On a drone's left flank a gap between two covers, from 54.4 to 37.5 mm ahead of the motors' centre, needs a panel that also carries two parts. The plates above and below are 25 mm apart, and the flank lies 23 mm from the centreline. Each plate has a 4.2 mm hole 19 mm left of the centreline: the upper one 51.7 mm ahead, the lower one 40.3 mm ahead. A buzzer, 9 mm across and 5.5 mm deep, must be heard outside; its axis is 47 mm ahead and 19.3 mm above the lower plate. An upright capacitor, 13.5 mm across and 21 mm long, stands 49.8 mm ahead and 26.5 mm left, its top 12 mm above the lower plate; its foot passes down through a round notch of 7 mm radius in that plate's edge. It weighs 4 g and must not shake loose. Sun and dust reach the panel; 5,000 are made a year.

Two round parts have to share a panel 16 mm long, one above the other. I mould it in ASA for the sun, with a 1.8 mm wall and a slide at each end for the pegs. The upper part of the outer face stands 2 mm proud, so the corners round the buzzer's seat are 3.8 mm thick as drawn, twice the wall, and would sink as they cool. Before the mould is cut, the two rear corners must be cored from inside, 1.8 mm deep, to leave 2 mm, with a rim kept round the seat. The two front corners have no room for a core, because the upper peg's ledge is rooted on one and the capacitor's scoop lies close under the other. There the outer face must slope back to the flank from the seat's edge outward.

The buzzer glues into a shallow round seat inside, behind a 6.4 mm hole. The hole is smaller than the buzzer, so a rim remains for it to rest on.

The capacitor stands mostly outside the flank and reaches 3.3 mm inside it, so it lies in a scoop. The scoop follows its side and rounded top with 0.1 mm for glue, which gives a broad bond against shaking. Where it breaks through the wall, a 1.7 mm skin behind it keeps the body closed. The capacitor's outer side stays exposed, which I accept.

One 3.8 mm peg enters each plate, at opposite ends of the panel. Once the upper plate is on, the panel can neither turn nor fall out, and it needs no screws.

The part in FreeCAD (millimetres):

```python
"""Buzzer block. The buzzer sits behind its hole, and the capacitor lies in a scoop below it."""

import FreeCAD as App
import Part
from FreeCAD import Vector

ARM_Z = 50
ARM_T = 7
PLATE_T = 3
BAY_H = 25
MIDDLE_Z = ARM_Z + ARM_T
FLOOR_Z = MIDDLE_Z + PLATE_T
PEG_D = 3.8
PEG_H = 1.8
BODY_HALF = 23
WALL = 1.8
BRACKET_HALF = 2.3
BRACKET_Y = 16.8
INNER_Y = BODY_HALF - WALL
PEG_Y = 19
BLOCK_PEGS = (-51.7, -40.3)
BLOCK_FROM, BLOCK_TO, RIB_Y = -54, -38, 25
BUZZER_X = -47
BUZZER_Z = 79.3
BUZZER_D = 9
BUZZER_Y = -22.5
SOUND_HOLE = 6.4
CAPACITOR_AT, CAPACITOR_D, CAPACITOR_H, CAPACITOR_TOP, CAPACITOR_ROUND, GLUE_GAP = (-49.8, -26.5), 13.5, 21, 72, 4, 0.1  # over its shrink sleeve


def outline(points, y):
    """A closed polygon of (x, z) points at y."""
    return Part.makePolygon([Vector(x, y, z) for x, z in [*points, points[0]]])


def span(x, y, z):
    """A block between the limits given on each axis."""
    return Part.makeBox(x[1] - x[0], y[1] - y[0], z[1] - z[0], Vector(x[0], y[0], z[0]))


def peg_bracket(x, level):
    """A ledge inside a cover's upper or lower edge, with the peg that enters the plate."""
    inward = -1 if level else 1
    less = 0.15
    low, high = sorted((level, level + inward * WALL))
    end_low, end_high = sorted((level, level + inward * (WALL - less)))
    ledge = Part.makeWedge(x - BRACKET_HALF + less, BRACKET_Y, end_low, low, x - BRACKET_HALF,
                           x + BRACKET_HALF - less, INNER_Y, end_high, high, x + BRACKET_HALF)
    peg = Part.makeCylinder(PEG_D / 2, PEG_H, Vector(x, PEG_Y, level), Vector(0, 0, -inward))
    return ledge.fuse(peg)


def faceted_block():
    """The panel between the nose cover and the middle cover, with a peg in each plate."""
    panel = span((BLOCK_FROM, BLOCK_TO), (INNER_Y, BODY_HALF), (0, BAY_H))
    # the facets run on above the bay and are cut level with its top
    rib = Part.makeLoft([
        outline([(BLOCK_FROM, 36.5), (BLOCK_FROM, 13.5), (-53.304, 11.064), (-53, 10), (-39, 10), (-38.448, 12.484), (BLOCK_TO, 14.5), (BLOCK_TO, 35.5)], BODY_HALF),
        outline([(-55, 33.5), (-51, 16.5), (-52.3, 13.5), (-51, 12.5), (-41, 12.5), (-39.8, 14.5), (-41.2, 17.5), (-38.8, 32.5)], RIB_Y),
    ], True, True)
    rib = rib.cut(span((BLOCK_FROM - 5, BLOCK_TO + 5), (BODY_HALF - 5, RIB_Y + 5), (BAY_H, BAY_H + 20)))
    return panel.multiFuse([rib, peg_bracket(BLOCK_PEGS[0], BAY_H), peg_bracket(BLOCK_PEGS[1], 0)]).removeSplitter()


def capacitor_form(more=0):
    """The capacitor, hanging from its top, and so much more all round."""
    form = Part.makeCylinder(CAPACITOR_D / 2 + more, CAPACITOR_H + more, Vector(0, 0, -CAPACITOR_H))
    top = max(form.Edges, key=lambda e: e.CenterOfMass.z)
    return form.makeFillet(CAPACITOR_ROUND + more, [top])


def capacitor_scoop(more=GLUE_GAP):
    return capacitor_form(more).translated(Vector(*CAPACITOR_AT, CAPACITOR_TOP - FLOOR_Z))


def buzzer_seat():
    return Part.makeCylinder(BUZZER_D / 2 + GLUE_GAP, WALL, Vector(BUZZER_X, BUZZER_Y, BUZZER_Z - FLOOR_Z), Vector(0, 1, 0))


block = capacitor_scoop(WALL).common(span((BLOCK_FROM, BLOCK_TO), (-BODY_HALF, 0), (0, BAY_H)))
block = block.fuse(faceted_block().mirror(Vector(0, 0, 0), Vector(0, 1, 0))).removeSplitter()
block = block.cut(capacitor_scoop()).cut(buzzer_seat())
sound_hole = Part.makeCylinder(SOUND_HOLE / 2, 2 * WALL, Vector(BUZZER_X, BUZZER_Y, BUZZER_Z - FLOOR_Z), Vector(0, -1, 0))
block = block.cut(sound_hole).removeSplitter()

result = block
Part.show(result)
```
